Where a toy's wing crosses the cabin wall, one part has to key the wing to the wall and hold up a clear pane. Datum: z = 0 at the wing's underside; lengths are measured from the part's middle.

- Wing: 3 thick, with a slot 30.2 x 3.2.
- Wall: a groove 1 deep, from z = 0 to -4, straight for 47.2 mm. The part's outer face sits in it.
- Pane: 2 thick, lies against the wing's underside, and is notched for the part, 42.2 long and 2 deep from its edge. It must be carried from below.
- A circuit board slides past at z = -7.
- Load: a hand presses the pane with 50 N, shared by two of these parts.
- Two per toy, ten toy parts a year.

The pane needs something under it, but the part has to pass through the pane's notch first. A stepped profile does both. It is 42 mm long for the first 2 mm below the wing, which fills the notch. Below that it is 47 mm long, so a 2.5 mm ear at each end reaches under the pane.

Each ear carries 12.5 N. It is 1.9 mm high and 3 mm thick, and even with the load at its tip the stress is 12.5 x 2.5 / 1.8 = 17 MPa. Plywood takes that along its grain, so 3 mm sheet cut by laser is enough.

A 30 x 3 mm tab rises through the wing and ends flush with its top. Its corners are chamfered 0.5 mm to find the slot. The whole part hangs 3.9 mm down, which fits the wall's groove and stays 3 mm above the board.

CAD program (build123d, mm):

```python
"""Wing rib. Its tab goes through the wing, its shoulders bear the wing, and its ears the display pane.

Drawn lying flat: y is the brief's z, with y = 0 at the wing's underside, and z runs through the thickness.
"""

from build123d import *

SHEET = 3
DISPLAY_T = 2
FIT = 0.1  # play under the part, in the wall's groove
LEAD_IN = 0.5
RIB_TAB = 30
RIB_L, RIB_SHOULDERS, RIB_H = 47, 42, 4
STANDING = (Align.CENTER, Align.MIN)


def tab(width, length=SHEET):
    """Stands on the x axis, with a lead-in on both outer corners."""
    with BuildSketch() as outline:
        Rectangle(width, length, align=STANDING)
        chamfer(outline.vertices().group_by(Axis.Y)[-1], LEAD_IN)
    return outline.sketch


with BuildPart() as rib:
    with BuildSketch():
        add(tab(RIB_TAB))
        Rectangle(RIB_SHOULDERS, RIB_H - FIT, align=(Align.CENTER, Align.MAX))
        with Locations((0, -DISPLAY_T)):
            Rectangle(RIB_L, RIB_H - DISPLAY_T - FIT, align=(Align.CENTER, Align.MAX))
    extrude(amount=SHEET)

result = rib.part
```
